The cleaning head of a floor robot hangs on two parallel links at each end, so that it rises and falls without tilting. All four should be one part: 2,000,000 a year.

- One end turns on a fixed 3 mm steel pin, the other on a 5 mm plastic post of the head. Their centres are 40.2 mm apart.
- The link swings by 13°, thousands of times, in dust and without service.
- It works in a slot 4.5 mm wide between head and frame.
- At full drop a fixed 3 mm stop pin meets the link's flank. The pin's centre is then 30 mm along from the frame pin and 5.5 mm off the line of centres.
- If the head catches on a sill, the wheels can push with 22 N, and one end may take it all. The push acts up to 49 mm below the upper link's post and the two links are 18 mm apart, so the lower link may have to pull with 22 × 49 / 18 = 60 N.

Acetal slides dry on steel and on PC-ABS, so neither joint needs a bush or grease. At two million a year a small two-plate mould is the obvious route.

The stop sets the width. Its centre is 5.5 mm from the line of centres and its radius is 1.5 mm, so the flank lies at 4 mm and the link is 8 mm wide. At 3.6 mm thick it leaves 0.9 mm of side room in the slot.

The bores have 0.15 mm of play on the pin and 0.2 mm on the post, with a lead-in for assembly. The weakest section is beside the larger bore: 60 / ((8 - 5.2) × 3.6) = 6.0 MPa. Strength is no issue, so a 1.6 mm deep pocket thins the middle to a 2 mm web, near the thickness of its edges, and saves material.

The model, in OpenSCAD:

```openscad
// Head link.

$fn = 96;

WALL = 2;
LEAD_IN = 0.3;
LINK_Y0 = -18;
LINK_Y1 = 22;
LINK_RISE = 4;
LINK_W = 8;
LINK_T = 3.6;
POST_D = 5;
LINK_PIN_D = 3;

LINK_L = norm([LINK_Y1 - LINK_Y0, LINK_RISE]);
eps = 0.01;


module oval(w, h) {
    hull()
        for (x = [-1, 1] * (w - h) / 2)
            translate([x, 0]) circle(d = h);
}

// A through hole for a pin or shaft, going up from its mouth at z = 0, with a lead-in at the mouth.
module bore(d, depth) {
    translate([0, 0, -eps]) {
        cylinder(h = depth + 2 * eps, d = d);
        cylinder(h = LEAD_IN + eps, r1 = d / 2 + LEAD_IN + eps, r2 = d / 2);
    }
}


difference() {
    linear_extrude(LINK_T)
        translate([LINK_L / 2, 0]) oval(LINK_L + LINK_W, LINK_W);

    translate([LINK_L / 2 - 0.5, 0, -eps])
        linear_extrude(LINK_T - WALL + eps)
            oval(LINK_L - 12, LINK_W - 3.6);

    translate([0, 0, LINK_T]) mirror([0, 0, 1]) bore(LINK_PIN_D + 0.15, LINK_T);
    translate([LINK_L, 0, 0]) bore(POST_D + 0.2, LINK_T);
}
```
